The carriage and head of a desktop plotter roll on slotted aluminium profiles. Design the wheel: seven a machine, 3,500 a year.

Datum: the wheel's mid-plane and its axle.
- Track: a slot with 90° flanks, 9.4 mm wide at the profile's face and 6.2 mm wide from 1.6 mm deep. The axle is 9.95 mm from that face, and the wheel should press in by about 0.05 mm.
- Axle: M5, with two ball bearings 5 × 16 × 5. A 1 mm shim between their inner rings is centred on the mid-plane.
- Fixed spacers begin 6.5 mm from the mid-plane on each side. A 1 mm shim, 8 mm across, lies between each spacer and its bearing's inner ring.
- Belt: on two of the seven wheels, the smooth back of a 6 mm wide belt, pulled to 12 N, makes about a quarter turn round the rim.

Top speed is 200 mm/s. When somebody leans on the machine's arm, one wheel takes about 220 N along its axle. It runs dry, and should be quiet and not mark the anodising.

A dry, quiet wheel on anodised aluminium suggests acetal, turned from bar. Flanks and both bearing seats are cut in one chucking, so the rim runs true to the bearings.

The rim is 24 mm across with 45° flanks to match the slot. From an axle at 9.95 mm it enters 2.05 mm. Its 5.4 mm flat passes the 6.2 mm neck, so only the flanks touch the profile, with 0.05 mm of press. On two wheels the flat also carries the belt, which overhangs it by 0.3 mm on each side.

The seats are 15.92 mm for a 16 mm bearing, a press fit that soft acetal accepts, with 0.3 mm lead-ins. Between them stays a rib 1 mm thick, as thick as the shim, with a 14 mm bore. The axial load passes through it to one outer ring: 220 N / (π × 15.92 × 1) = 4.4 MPa in shear on average. The slot pushes on one side of the rim only, but even if a quarter of the rib carried it all, that would be 18 MPa, and acetal shears at about 50 MPa.

The wheel is 10.2 mm wide. The bearings stand out 0.4 mm on each side, which with the outer shims keeps its faces 1.4 mm clear of the fixed spacers.

The part in CadQuery (millimetres):

```python
"""V-wheel."""

import cadquery as cq

WHEEL_D, WHEEL_W, WHEEL_FLAT, WHEEL_RIB = 24, 10.2, 5.4, 14
BEARING_D = 16
WHEEL_SEAT = BEARING_D - 0.08  # press fit; the rib between the bearings holds the tyre
SHIM_T = 1
LEAD_IN = 0.3


def turned(outline):
    """A solid of revolution about z from its (radius, z) corners."""
    return cq.Workplane("XZ").polyline(outline).close().revolve(360, (0, 0, 0), (0, 1, 0))


rim, side, seat = WHEEL_D / 2, WHEEL_W / 2, WHEEL_SEAT / 2
half = [(rim, WHEEL_FLAT / 2), (rim - side + WHEEL_FLAT / 2, side), (seat + LEAD_IN, side), (seat, side - LEAD_IN), (seat, SHIM_T / 2), (WHEEL_RIB / 2, SHIM_T / 2)]

result = turned(half + [(r, -z) for r, z in half[::-1]])
```
